This piece closes the inner end of a drone's detachable left wing. Datum: leading edge on the chord line at the joint face; x outboard, y aft, z up.

- Skins: 0.7 mm, bonded over it; section 295 mm long, 12.5% thick, 3% camber. Room: x = 0 to 32.
- Joiner sleeves: 22 mm at y 70, z 6.5; 12 mm at y 170, z 8. The first presses with up to 220 N upright.
- Spar web: 3 mm thick, ends here at y 88.5.
- Plug: 40 x 12 mm, 12 deep, flush at y 126, z 8.
- Two toggle latches, 15 mm wide, worked from above: y 27, seat z 6; y 238, seat z 4.5. Screws at x 12 and 25.
- Rubber pads, 12 x 6 mm, at y 48.5, z 3 and y 200, z 7: squeeze 0.9 mm against a face 1 mm away.
- -15 to +35 °C; 120 a year.

Sleeves, plug, latches and pads all need their own seat within 32 mm of span, so this is a hollow shell with many bosses. Powder-printed PA12 makes it in one piece without tooling.

A 2 mm end wall closes the root, and a 0.8 mm rim gives the skins a wide bonding land. The sleeve bores have 0.15 mm a side for adhesive and run 15 mm deep. The main one then sees 220 / (22 x 15) = 0.7 MPa.

Latch pockets 24 mm wide open upwards, with screw bosses under their floors. The pad seats are 4.1 mm deep: a 6 mm pad stands out 1.9 mm and is squeezed by 0.9 mm across the 1 mm gap. They are 14 mm wide, so the rubber can bulge. A slotted block grips the end of the spar web.

The model, in build123d:

```python
"""Left root rib. x runs outboard from the drone's centre plane, so the joint face lies at x = 106 (PANEL); y runs aft from the leading edge, z up from the chord line."""

import functools
import math
from build123d import *

SKIN = 0.7
WALL = 0.8
EDGE = 0.8  # half the thickness of a trailing edge
GLUE = 0.1
FIT = 0.15  # on each side of what is bonded in a sintered bore
ROOT_GAP = 1  # between the wing's root and the face that it meets: a latch draws the wing in by 0.3 as it passes centre
PLY = 3
PILOT = 1.7  # for 2.2 tapping screws
ROOT, TIP, CHORD, SWEEP = 105, 1131, 295, 58
THICK, CAMBER = 0.125, 0.03  # no washout, so that the skins part on a plane
PANEL = ROOT + ROOT_GAP
MAIN_JOINER, REAR_JOINER = (70, 6.5, 20, 16, 750), (170, 8, 10, 8, 400)  # (y, z, outside, bore, length)
SLEEVE_WALL = 1
SPAR_AT = 0.3
CAP_T = 1.2
ROOT_RIB_END, ROOT_WALL = 138, 2
WING_PLUG = (40, 12, 12)
WING_PLUG_AT = (126, 8)
WING_LATCHES, WING_LATCH_X = [(27, 6), (238, 4.5)], 109  # (y, pocket floor), and the lever's pivot
POCKET_IN, POCKET_OUT, POCKET_W = 23.5, 26.5, 24
ROOT_PAD, ROOT_PAD_SEAT, WING_PADS = (12, 6), 4.1, [(48.5, 3), (200, 7)]  # rubber of 50 Shore A, squeezed by 0.9, keeps each latch past centre with 50 N
LATCH_HOOK = 13.2
LATCH_HOLES, HOOK_HOLES = [(-9, 0), (-22, 0)], [(6, -4.25), (6, 4.25)]
ADD = Mode.ADD
CUT = Mode.SUBTRACT
UPRIGHT = (Align.CENTER, Align.CENTER, Align.MIN)


def block(x0, x1, y0, y1, z0, z1, mode=ADD):
    """A box between these faces, in the part that is being built."""
    with Locations((x0, y0, z0)):
        Box(x1 - x0, y1 - y0, z1 - z0, align=Align.MIN, mode=mode)


def barrel(start, end, d, mode=ADD):
    """A cylinder from point to point, in the part that is being built."""
    way = Vector(end) - Vector(start)
    with Locations(Plane(start, z_dir=way)):
        Cylinder(d / 2, way.length, align=UPRIGHT, mode=mode)


def window(u0, u1, v0, v1, radius=0, mode=CUT):
    """A rectangle between these edges, in the sketch that is being drawn."""
    with Locations(((u0 + u1) / 2, (v0 + v1) / 2)):
        if radius:
            RectangleRounded(u1 - u0, v1 - v0, radius, mode=mode)
        else:
            Rectangle(u1 - u0, v1 - v0, mode=mode)


def curve(points):
    return Edge.make_spline(points, parameters=list(range(len(points))))


def loop(*runs):
    """A closed wire: a curve through each run of points, and straight lines between the runs."""
    edges = []
    for run, following in zip(runs, runs[1:] + runs[:1]):
        if len(run) > 1:
            edges.append(curve(run))
        if (Vector(run[-1]) - Vector(following[0])).length > 1e-6:
            edges.append(Edge.make_line(run[-1], following[0]))
    return Wire(edges)


def steps(first, last, count):
    return [first + (last - first) * k / count for k in range(count + 1)]


def facing(point, way):
    return Plane(point, z_dir=way).location


def spot(place, x=0, y=0, z=0):
    return (place * Pos(x, y, z)).position


def foil(u, lead, chord, side, thick=THICK, camber=CAMBER):
    """(y, z) on the upper (1) or lower (-1) face of a four-digit section, at the share u of its chord."""
    half = 5 * thick * (0.2969 * math.sqrt(u) - 0.126 * u - 0.3516 * u ** 2 + 0.2843 * u ** 3 - 0.1036 * u ** 4)
    line = camber * ((0.8 * u - u * u) / 0.16 if u < 0.4 else (0.2 + 0.8 * u - u * u) / 0.36)
    return Vector(lead + u * chord, chord * (line + side * half) + side * EDGE * u)


def foil_run(x, lead, chord, side, inset=0.0, share=(0, 1), **shape):
    """Points along one face at span x, from nose to tail."""
    run = []
    for root in steps(math.sqrt(share[0]), math.sqrt(share[1]), 14):
        here = foil(root ** 2, lead, chord, side, **shape)
        along = (foil((root + 1e-6) ** 2, lead, chord, side, **shape) - here).normalized()
        run.append(Vector(x, here.X + side * along.Y * inset, here.Y - side * along.X * inset))
    return run


def foil_loop(x, lead, chord, inset=0.0, share=(0, 1), **shape):
    upper, lower = (foil_run(x, lead, chord, side, inset, share, **shape) for side in (1, -1))
    if share[0] == 0:
        upper[0] = lower[0] = Vector(x, lead + inset, 0)
    return loop(upper, lower[::-1])


def planform(x):
    """The wing's leading edge and chord."""
    lead = SWEEP * (x - ROOT) / (TIP - ROOT)
    return lead, CHORD - lead


def wing_z(x, y, side):
    lead, chord = planform(x)
    return foil((y - lead) / chord, lead, chord, side).Y


def wing_body(x0, x1, inset=0.0, share=(0, 1)):
    return Solid.make_loft([foil_loop(x, *planform(x), inset, share) for x in (x0, x1)], ruled=True)


def spar_y(x):
    lead, chord = planform(x)
    return lead + SPAR_AT * chord


def spar_z(x, side):
    """The edge of the spar's web, under its cap."""
    return wing_z(x, spar_y(x), side) - side * (SKIN + 0.25 + CAP_T + GLUE / 2)


def latch_tub(x, y, floor, side, top=40):
    """The walls and floor round a latch pocket, and the bosses for its screws; side -1 is the hook's end."""
    block(x - POCKET_IN - 1.2, x + POCKET_OUT + 1.2, y - POCKET_W / 2 - 1.2, y + POCKET_W / 2 + 1.2, floor - 1.5, top)
    for px, py in latch_screws(x, y, side):
        barrel((px, py, floor - 7), (px, py, floor - 1), 6)


def latch_pocket(x, y, floor, side, top=45):
    with BuildSketch(Plane.XY.offset(floor)) as pocket:
        window(x - POCKET_IN, x + POCKET_OUT, y - POCKET_W / 2, y + POCKET_W / 2, 2, ADD)
    extrude(pocket.sketch, amount=top, mode=CUT)
    for px, py in latch_screws(x, y, side):
        barrel((px, py, floor - 6.4), (px, py, floor + 1), PILOT, CUT)


def latch_screws(x, y, side):
    return [(x - u, y + v) for u, v in LATCH_HOLES] if side > 0 else [(x - LATCH_HOOK - u, y + v) for u, v in HOOK_HOLES]


def plug_seat(x0, x1, y, z, size, grown, mode):
    block(x0, x1, y - size[0] / 2 - grown, y + size[0] / 2 + grown, z - size[1] / 2 - grown, z + size[1] / 2 + grown, mode)


def pad_seat(place, mode):
    """The boss (ADD) or the pocket (CUT) for a root pad, with room for it to bulge."""
    low, d = (-2, ROOT_PAD[0] + 4.4) if mode == ADD else (0, ROOT_PAD[0] + 2)
    barrel(spot(place, z=low), spot(place, z=ROOT_PAD[1]), d, mode)


SPAR_WAY = Vector(TIP - ROOT, spar_y(TIP) - spar_y(ROOT), 0).normalized()


def wing_pad_places():
    return [facing((PANEL + ROOT_PAD_SEAT, y, z), (-1, 0, 0)) for y, z in WING_PADS]


@functools.cache
def make_left_root_rib():
    """Closes the wing's root, and holds the latches, the pads, the plug, the sleeves and the spar's end."""
    with BuildPart() as inside:
        block(ROOT - 5, PANEL + ROOT_WALL, -10, CHORD, -30, 40)
        for y, floor in WING_LATCHES:
            latch_tub(WING_LATCH_X, y, floor, 1)
        for y, z, d, *_ in (MAIN_JOINER, REAR_JOINER):
            barrel((ROOT, y, z), (ROOT + 16, y, z), d + 2 * SLEEVE_WALL + 3.4)
        plug_seat(ROOT, PANEL + WING_PLUG[2] + 1.5, *WING_PLUG_AT, WING_PLUG, 1.5, ADD)
        block(ROOT, ROOT + 14, spar_y(ROOT) - 3, spar_y(ROOT) + 3.6, -30, 40)
        for place in wing_pad_places():
            pad_seat(place, ADD)
    with BuildPart() as root:
        add(wing_body(PANEL, ROOT_RIB_END, SKIN + GLUE, (0, 0.96)))
        add(wing_body(ROOT - 1, ROOT_RIB_END + 1, SKIN + GLUE + WALL, (0.002, 0.9)) - inside.part, mode=CUT)
        for y, floor in WING_LATCHES:
            latch_pocket(WING_LATCH_X, y, floor, 1)
        for y, z, d, *_ in (MAIN_JOINER, REAR_JOINER):
            barrel((ROOT - 1, y, z), (ROOT + 17, y, z), d + 2 * SLEEVE_WALL + 2 * FIT, CUT)
        plug_seat(ROOT - 1, PANEL + WING_PLUG[2], *WING_PLUG_AT, WING_PLUG, FIT, CUT)
        plug_seat(ROOT, ROOT + 16, *WING_PLUG_AT, WING_PLUG, -1.5, CUT)
        with Locations(spar_place()):
            block(-PLY / 2 - FIT, PLY / 2 + FIT, PANEL + ROOT_WALL - ROOT, 16, spar_z(ROOT, -1) - FIT, spar_z(ROOT, 1) + FIT, CUT)
        for place in wing_pad_places():
            pad_seat(place, CUT)
    return root.part


def spar_place():
    return Plane((ROOT, spar_y(ROOT), 0), x_dir=SPAR_WAY.cross(Vector(0, 0, 1)), z_dir=(0, 0, 1)).location


result = make_left_root_rib()
```
